A walking toy robot carries its cells in a box on its back. This part covers the box, and a parent opens it with a screwdriver. Heights are from the cover screw's axis, on the midline; depths are rearward from the box's rim plane.

- Box: 54 mm wide, from 6.5 up. An ornament blocks the way above 69.8.
- Two windows in the box, 6 wide, 14 each side of the middle, from 68 to 72.9 up and 2 deep. The cover slides up 2.5 into them.
- Three AA cells, 14.5 across at 14.8 pitch, stand 3.05 proud of the rim between 9.5 and 64.6 up.
- Screw, into a boss level with the rim: head 4.4, thread 2.3 over 5.3, waist 1.6 over 6.7 below the head. It must stay with the cover. A slot in the boss, 3 wide, 5.5 deep from the rim and from 4.1 below to 1.5 above the axis, lets the loosened thread slide down with the cover; the thread bites beyond it. Ribs beside the screw leave 9.4 of width; they end 4 up and join 7.8 below the axis.
- Gas from a leaking cell must escape.
- 100,000 a year.

The cells stand proud of the rim, so the cover has to be a tray, not a plate. It is moulded in ABS with 1.5 mm walls and is 4.9 mm deep. Its floor lies 3.4 behind the rim, which clears the cells by 0.35.

Two tabs, 5.4 wide and 1.8 thick, reach 2.6 beyond the top edge into the windows. After the 2.5 slide down they are free of the ornament. They hold the top, so one screw is enough.

That screw sits in a lug at the bottom, in a ring 7 mm across that passes between the ribs. The lug's hole is 1.9 mm: the 2.3 thread cuts its way through once, and the 1.6 waist then turns freely while the thread cannot fall back out.

A slot of 7.5 × 1 mm near the lower edge vents the box. The raised panels and the ladder pattern are decoration. Solid, they would make the floor 2.4 to 2.7 mm thick under the panels and 3.1 at the middle of the round ornament, which invites sink marks and slows the cooling. So the floor is hollowed from inside behind the two broad panels and the ornament. The ladder is sunk only 0.4 into its panel, which keeps 1.5 behind it. The bars and strips beside it, 2.6 and 3.2 wide, are too narrow to hollow between 1.5 walls, and stand only 0.4 proud. That leaves walls of 1.5 to 1.9 behind all the decoration. Everything draws along one line, with the parting at the rim.

The model, in CadQuery:

```python
"""Battery door, the cover of the box.

x runs across, y up and z forward. The screw's axis is at y = 97, the box's rim at z = -31.
"""

import math
import cadquery as cq

WALL = 1.5  # tray and lug
DRAFT = 1.5  # degrees, on lug, tabs, ring, head recess and the panels' hollows; the tray has its own slopes
PILOT = 1.8
WELL = 4.8
WELL_WALL = 1.1


def slope(degrees):
    return math.tan(math.radians(degrees))


def flipped(points):
    return [(-x, y) for x, y in reversed(points)]


def both(points):
    """A symmetric outline from its right half."""
    return list(points) + [p for p in flipped(points) if p[0]]


def pair(points):
    return [points, flipped(points)]


def rect(x0, x1, y0, y1):
    return [(x0, y0), (x1, y0), (x1, y1), (x0, y1)]


def inset(points, by):
    """The polygon, anticlockwise, with every side moved inward."""
    if sum(a[0] * b[1] - a[1] * b[0] for a, b in zip(points, points[1:] + points[:1])) < 0:
        points = points[::-1]
    out = []
    for a, b, c in zip(points[-1:] + points, points, points[1:] + points[:1]):
        u = cq.Vector(b[0] - a[0], b[1] - a[1], 0).normalized()
        v = cq.Vector(c[0] - b[0], c[1] - b[1], 0).normalized()
        scale = by / (1 + u.dot(v))
        out.append((b[0] - (u.y + v.y) * scale, b[1] + (u.x + v.x) * scale))
    return out


def tiers(points, levels):
    """A solid through copies of one outline; levels are (z, inset)."""
    wires = [
        cq.Wire.makePolygon([cq.Vector(x, y, z) for x, y in inset(points, by)], close=True)
        for z, by in levels
    ]
    return cq.Workplane(obj=cq.Solid.makeLoft(wires, True))


def prism(points, z0, z1, draft=DRAFT, by=0):
    """The outline at z0, narrowing toward z1."""
    return tiers(points, [(z0, by), (z1, by + abs(z1 - z0) * slope(draft))])


def turned(profile, x=0, y=0):
    """A solid of revolution about z through (radius, z) points."""
    return (
        cq.Workplane("XZ")
        .polyline(profile)
        .close()
        .revolve(360, (0, 0, 0), (0, 1, 0))
        .rotate((0, 0, 0), (0, 0, 1), 100)
        .translate((x, y, 0))
    )


def peg(x, y, d, z0, z1, draft):
    """A round peg, d across at z0 and narrowing toward z1."""
    return turned([(0, z0), (d / 2, z0), (d / 2 - abs(z1 - z0) * slope(draft), z1), (0, z1)], x, y)


PACK_BOTTOM = 103.5
PACK_RIM = -31
DOOR_TOP, DOOR_BACK, DOOR_SCREW, DOOR_TABS = 166.5, -35.9, (0, 97), (-14, 14)


def door_tray(wall):
    plan = both([
        (0, PACK_BOTTOM + 0.4), (24, PACK_BOTTOM + 0.4), (26.4, PACK_BOTTOM + 2.8),
        (26.4, 164), (24, DOOR_TOP), (0, DOOR_TOP),
    ])[1:]
    return tiers(plan, [
        (PACK_RIM + bool(wall), wall),
        (-33.9 + wall / 2, wall + 0.15),
        (DOOR_BACK + wall, wall + 1.7),
    ])


def raised(points, rise, bevel):
    return tiers(points, [(DOOR_BACK + 0.3, 0), (DOOR_BACK - rise, bevel)])


def hollow(points, depth):
    """In the floor, behind a raised panel."""
    return prism(points, DOOR_BACK + WALL + 0.1, DOOR_BACK + WALL - depth, by=WALL + 0.1)


x, y = DOOR_SCREW
panel = both([
    (0, 132), (8, 132), (11, 129.5), (20, 129.5), (24, 133), (24, 161),
    (21, 164), (13.5, 164), (13.5, 150), (9, 140), (0, 137),
])[1:]
ladder_panel = both([(0, 105.8), (7, 105.8), (9, 112), (9, 124), (6, 129.5), (0, 129.5)])[1:]

ornament = turned([
    (0, DOOR_BACK + 0.3), (11.6, DOOR_BACK + 0.3), (10.4, DOOR_BACK - 1.2), (7.4, DOOR_BACK - 1.2),
    (6.9, DOOR_BACK - 0.5), (5.6, DOOR_BACK - 0.5), (4.8, DOOR_BACK - 1.5), (0, DOOR_BACK - 1.6),
], 0, 150.5)

door = (
    door_tray(0)
    .union(raised(panel, 0.9, 0.8), clean=False)
    .union(ornament, clean=False)
    .union(raised(ladder_panel, 1.2, 0.9), clean=False)
)

# low, as they are too narrow to hollow
for s in (1, -1):
    door = door.union(raised(rect(s * 15 - 1.3, s * 15 + 1.3, 109, 128), 0.4, 0.7), clean=False)
for p in pair([(21, 106.5), (24.2, 107.5), (24.2, 130.5), (21, 127.5)]):
    door = door.union(raised(p, 0.4, 0.7), clean=False)

# ladder
for rung in (109.5, 114, 118.5, 123):
    door = door.cut(
        tiers(rect(-5, 5, rung, rung + 2.8), [(DOOR_BACK - 0.8, 0.3), (DOOR_BACK - 1.5, 0)]),
        clean=False,
    )

# lug, tabs, and the ring round the screw
lug = both([
    (0, y - 4.2), (2.6, y - 4.2), (4.4, y - 2), (4.4, PACK_BOTTOM + 1.2), (0, PACK_BOTTOM + 1.2),
])[1:]
door = door.union(prism(lug, PACK_RIM, PACK_RIM - WALL), clean=False)
for tab in DOOR_TABS:
    door = door.union(
        prism(rect(tab - 2.7, tab + 2.7, DOOR_TOP - 1, DOOR_TOP + 2.6), PACK_RIM, PACK_RIM - 1.8),
        clean=False,
    )
door = door.union(peg(x, y, WELL + 2 * WELL_WALL, PACK_RIM - 1, PACK_RIM - 3.7, DRAFT), clean=False)

# the screw cuts its way through once, and is then captive
door = (
    door.cut(door_tray(WALL), clean=False)
    .cut(peg(x, y, WELL, PACK_RIM - WALL, -40, -DRAFT), clean=False)
    .cut(peg(x, y, PILOT + 0.1, -30, -34, 0), clean=False)
)

# the last follows the round ornament
ornament_hollow = turned([
    (0, DOOR_BACK + 1.6), (9.8, DOOR_BACK + 1.6), (9.65, DOOR_BACK + 0.3), (8.2, DOOR_BACK + 0.3),
    (8.1, DOOR_BACK + 1), (4.1, DOOR_BACK + 1), (4, DOOR_BACK), (0, DOOR_BACK - 0.1),
], 0, 150.5)
door = (
    door.cut(hollow(panel, 0.9), clean=False)
    .cut(hollow(ladder_panel, 0.8), clean=False)
    .cut(ornament_hollow, clean=False)
)

# vent, notches at the tabs
door = door.cut(prism(rect(12.5, 20, 107.3, 108.3), -33, -40, 0), clean=False)
for tab in DOOR_TABS:
    door = door.cut(
        prism(rect(tab - 2.5, tab + 2.5, DOOR_TOP - 1.8, DOOR_TOP + 1), -34.5, -40, -DRAFT),
        clean=False,
    )

result = door
```
